In a forklift mast, a rising wheel turns each lifting chain over from the fixed side to the carriage. Axial places are measured outward from the inner face of its bearing.

- Bearing 3206: 30 x 62 x 23.8 mm, from 0 to 23.8, on a fixed pin.
- Leaf chain BL 544, its middle at 10 mm and its centre line on a 55 mm radius.
- A 6 mm sensor cable runs beside it at 31 mm, also on a 55 mm radius.
- Support block ends at -10 mm. Free outward to 60 mm.
- Room radially: 65 mm.
- Load on the bearing: 13 kN in normal use, 19 kN at the relief valve's pressure.
- Bearing must be replaceable.
- Slow, frequent turning, indoors.
- 120 per year.

Chain and cable have to bend together, so both run on one wheel. It is turned from 42CrMo4 bar, because the chain's plates press on a narrow tread and wear it.

The chain's tread has a 48 mm radius and is 26 mm wide between flanges 10 mm high. Beside it an 8 mm groove of 52 mm radius carries the cable, whose centre then lies on the same 55 mm as the chain's. The rim is 58 mm in radius, inside the 65 mm allowed.

The chain pulls only 2 mm from the bearing's middle, so the bearing hardly tilts. It is pressed in 0.02 mm tight against a shoulder on the outer side and held by a DIN 472 circlip on the inner side, so it can be pushed out again. Between the circlip's groove and the tread 15.5 mm of steel remain.

CAD program (OpenSCAD, mm):

```openscad
// Sheave.

$fn = 192;

BEARING_PRESS = 0.02;
SHEAVE_BEARING = [30, 62, 23.8];  // 3206
SHEAVE_X = 42;
SHEAVE_W = 46;
SHEAVE_SINK = 7;
CHAIN_R = 55;
CHAIN_X = 59;
CHAIN_D = 14;
FORK_CABLE_X = 80;
SHEAVE_GROOVES = [[CHAIN_R - CHAIN_D / 2, CHAIN_X, 13], [CHAIN_R - 3, FORK_CABLE_X, 4]];  // radius, place, half width
BORE_CLIP_W = 2.15;
BORE_CLIP_GROOVE = 65;

// A rectangle between two pairs of coordinates.
module oblong(us, vs) {
    translate([us[0], vs[0]])
        square([us[1] - us[0], vs[1] - vs[0]]);
}

// A flanged tread for the leaf chain, and a groove beside it for the fork cable.
// The bearing lies between a shoulder and a circlip.
//
// z runs outward from the wheel's inner end, which lies 7 inward of the bearing's inner face.
// SHEAVE_X, CHAIN_X and FORK_CABLE_X count from the mast's middle.
module sheave() {
    rim = CHAIN_R + 3;
    seat = (SHEAVE_BEARING[1] - BEARING_PRESS) / 2;
    floor_z = SHEAVE_SINK + SHEAVE_BEARING[2];

    rotate_extrude()
        difference() {
            polygon([
                [seat + 1, 0], [rim - 0.5, 0], [rim, 0.5],
                [rim, SHEAVE_W - 0.5], [rim - 0.5, SHEAVE_W], [seat - 3, SHEAVE_W],
                [seat - 3, floor_z], [seat, floor_z], [seat, 1]
            ]);
            for (g = SHEAVE_GROOVES)
                oblong([g[0], rim + 1], [g[1] - SHEAVE_X - g[2], g[1] - SHEAVE_X + g[2]]);
            oblong([seat - 1, BORE_CLIP_GROOVE / 2], [SHEAVE_SINK - BORE_CLIP_W, SHEAVE_SINK]);
        }
}

sheave();
```
